Forty times a year we need the top right side member of a welded equipment frame, 1,300 mm long outside, meeting 50 mm square front and rear members that are cut at 45 degrees at the corners. From its front end, 50 mm square posts stand under it at 25, 650 and 1,275; side sheets are screwed to the middle of its outer face with M5 at 29, 232, 435, 638, 662, 865, 1,068 and 1,271, and roof sheets to the middle of its top at 90, 330, 570, 730, 970 and 1,210. Crane slings at the corners squeeze it lengthwise with 4 kN, someone may put 1 kN on it between posts, and it stands in the rain.

Two faces take sheets and two ends meet mitred corners, which points to square tube: S235, 50 x 50 x 3, sawn at 45 degrees so that the outer side is 1,300 long and the inner 1,200. The mitres leave no open tube end for rain to enter. A person midway between posts gives 1,000 x 575 / 4 = 144 N m, or about 18 MPa, and the slings add 4,000 / 550 = 7 MPa, so the section has plenty in hand. The 3 mm wall is needed for the threads: fourteen M5 holes, eight outside and six on top, are jig-drilled and tapped with nearly four turns each. The 4 mm vent for the welding heat is on the underside, sheltered from the rain.

CAD program (CadQuery, mm):

```python
"""Right head, drawn along z from its front end: the outer face is toward +x, and the top toward -y."""

import cadquery as cq

DEPTH = 1300
TUBE, TUBE_WALL, TUBE_R = 50, 3, 4
HALF = TUBE / 2
SEAM_SCREW = 12


def spread(first, last, count):
    return [first + (last - first) * k / (count - 1) for k in range(count)]


FRONT, REAR = HALF, DEPTH - HALF
MID_Y = DEPTH / 2
SIDE_SCREWS = spread(FRONT + 4, MID_Y - SEAM_SCREW, 4) + spread(MID_Y + SEAM_SCREW, REAR - 4, 4)
ROOF_SCREWS = [place for y in (90, 330, 570) for place in (y, DEPTH - y)]
VENT_HOLE = 4


def box_tube(wide, high, long):
    inside = (
        cq.Workplane("XY")
        .rect(wide - 2 * TUBE_WALL, high - 2 * TUBE_WALL)
        .extrude(long)
        .edges("|Z")
        .fillet(TUBE_R - TUBE_WALL)
    )
    return cq.Workplane("XY").rect(wide, high).extrude(long).edges("|Z").fillet(TUBE_R).cut(inside)


long = DEPTH
mitres = (
    cq.Workplane("XZ")
    .polyline([
        (TUBE, HALF - TUBE),
        (TUBE, long - HALF + TUBE),
        (-TUBE, long - HALF - TUBE),
        (-TUBE, HALF + TUBE),
    ])
    .close()
    .extrude(TUBE, both=True)
)
tube = box_tube(TUBE, TUBE, long).intersect(mitres)

# The M5 holes that the screws of the side and roof sheets ask of the tube
side_holes = (
    cq.Workplane("YZ", origin=(HALF, 0, 0))
    .pushPoints([(0, z) for z in SIDE_SCREWS])
    .circle(5 / 2)
    .extrude(-(TUBE_WALL + 1))
)
roof_holes = (
    cq.Workplane("XZ", origin=(0, -HALF, 0))
    .pushPoints([(0, z) for z in ROOF_SCREWS])
    .circle(5 / 2)
    .extrude(-(TUBE_WALL + 1))
)

# A vent for the welder's heat, on the side that faces down
vent = (
    cq.Workplane("XZ", origin=(0, HALF, 0))
    .center(0, long / 2 + 60)
    .circle(VENT_HOLE / 2)
    .extrude(TUBE_WALL + 1)
)

result = tube.cut(side_holes).cut(roof_holes).cut(vent)
```
